Close one long side of a robot cabinet. Origin on the floor at its centre, x along the side, y outward.

- **Frame:** face at y = 213.1; M5 threads at x = ±105, z = 48, 161, 341 and 521, and at x = ±15, z = 102 and 559.
- **End panels:** outer faces x = ±252.1, reaching y = 152; M5 threads behind them at y = 140, z = 161, 341 and 521.
- **Deck:** underside z = 569, outline 508 × 430 with R20 corners.
- **Floor plate:** top z = 29.85, out to y = 215.
- **Wheels:** Ø125, axles at x = ±200, z = 62.5, out to y = 218.
- **Range sensor:** its eyes at x = 0, y = 209 span 40 mm, z = 37 to 53, and see 70° wide.

It bears only knocks and splashes, and comes off for service. Both sides of 50 robots a year: 100.

I make it symmetrical about x = 0, so the same piece, turned half round, closes the other side. At 100 a year that means one laser program and one set of bends.

The sheet is 1.9 mm 5052-H32, which bends well, powder-coated black. Its ends wrap round the corners at R20, like the deck, and run on to y = 128. There they lap the end panels by 24 mm, with three screws through the middle of each lap.

The wheels stand out past the sheet, so it cannot cover them. Each arch is cut away to the panel's end, up to z = 130, which leaves 5 mm above the wheel and 11.5 mm beside it.

The sensor looks through a notch 58 mm wide and open at the bottom. Top and bottom edges stay 0.3 mm off deck and floor plate. Twelve Ø6 holes take the side's M5 screws. A 2.5 mm slit runs into each corner at z = 500.

The model, in OpenSCAD:

```openscad
// Side panel. The right side, so outward is -y here; the left is the same piece turned round. It wraps both corners and laps the end panels.

$fn = 96;

LENGTH = 508;
WIDTH = 430;
DECK_TOP = 572;
CORNER_R = 20;
CLEAR = 5.5;  // M5

FLOOR_Z = 23.5;
FLOOR_T = 6.35;
FLOOR_TOP = FLOOR_Z + FLOOR_T;
PANEL_T = 1.9;
DECK_T = 3.04;
DECK_Z = DECK_TOP - DECK_T;
BAR = 20;
SIDE_POST_X = 105;
END_POST_Y = 140;
SIDE_SCREW_Z = [48, 161, 341, 521];
END_SCREW_Z = [161, 341, 521];
PAIR_X = 15;
LOW_RAIL_Z = 102;
TOP_RAIL_Z = DECK_Z - BAR / 2;
ARCH_TOP = 130;
ARCH_R = 66;
SKIRT_X = 120;
WRAP_Y = 128;
SLOT_LEN = 58;
SLOT_H = 22;
SLOT_Z = FLOOR_TOP + 15;
// a slit runs from the side so far round each corner
SLIT_X = 228;
SLIT_Z = 500;
SLIT_H = 2.5;
SLIT_ANGLE = 30;
SIDE_SCREWS = [
    for (x = [-1, 1], z = SIDE_SCREW_Z) [x * SIDE_POST_X, z],
    for (x = [-1, 1], z = [LOW_RAIL_Z, TOP_RAIL_Z]) [x * PAIR_X, z]
];

function polar(r, angle) = r * [cos(angle), sin(angle)];

module rounded_rectangle(length, width, r) {
    offset(r = r)
        square([length - 2 * r, width - 2 * r], center = true);
}

// A side panel seen square on, out to that half length: skirt, wheel arches, sensor slot and screw holes.
module side_outline(half) {
    difference() {
        translate([-half, FLOOR_TOP + 0.3])
            square([2 * half, DECK_Z - FLOOR_TOP - 0.6]);
        for (x = [-1, 1])
            translate([x * (SKIRT_X + 6 + half), ARCH_TOP - half])
                rounded_rectangle(2 * half, 2 * half, ARCH_R, $fn = 192);
        translate([0, SLOT_Z - SLOT_H / 2])
            rounded_rectangle(SLOT_LEN, 2 * SLOT_H, 3);
        for (at = SIDE_SCREWS)
            translate(at)
                circle(r = CLEAR / 2 + 0.25);
    }
}

module slit() {
    bend = [LENGTH / 2 - CORNER_R, CORNER_R - WIDTH / 2];
    translate([0, 0, SLIT_Z])
        linear_extrude(SLIT_H)
            polygon([
                bend,
                [SLIT_X, bend.y],
                [SLIT_X, bend.y - 2 * CORNER_R],
                bend + polar(2 * CORNER_R, SLIT_ANGLE - 90)
            ]);
}

difference() {
    intersection() {
        linear_extrude(DECK_Z)
            difference() {
                rounded_rectangle(LENGTH, WIDTH, CORNER_R);
                rounded_rectangle(LENGTH - 2 * PANEL_T, WIDTH - 2 * PANEL_T, CORNER_R - PANEL_T);
            }
        translate([0, -WRAP_Y, 0])
            rotate([90, 0, 0])
                linear_extrude(WIDTH)
                    side_outline(LENGTH);
    }

    slit();
    mirror([1, 0, 0])
        slit();

    for (z = END_SCREW_Z)
        translate([0, -END_POST_Y, z])
            rotate([0, 90, 0])
                cylinder(h = 2 * LENGTH, d = CLEAR + 1, center = true);
}
```
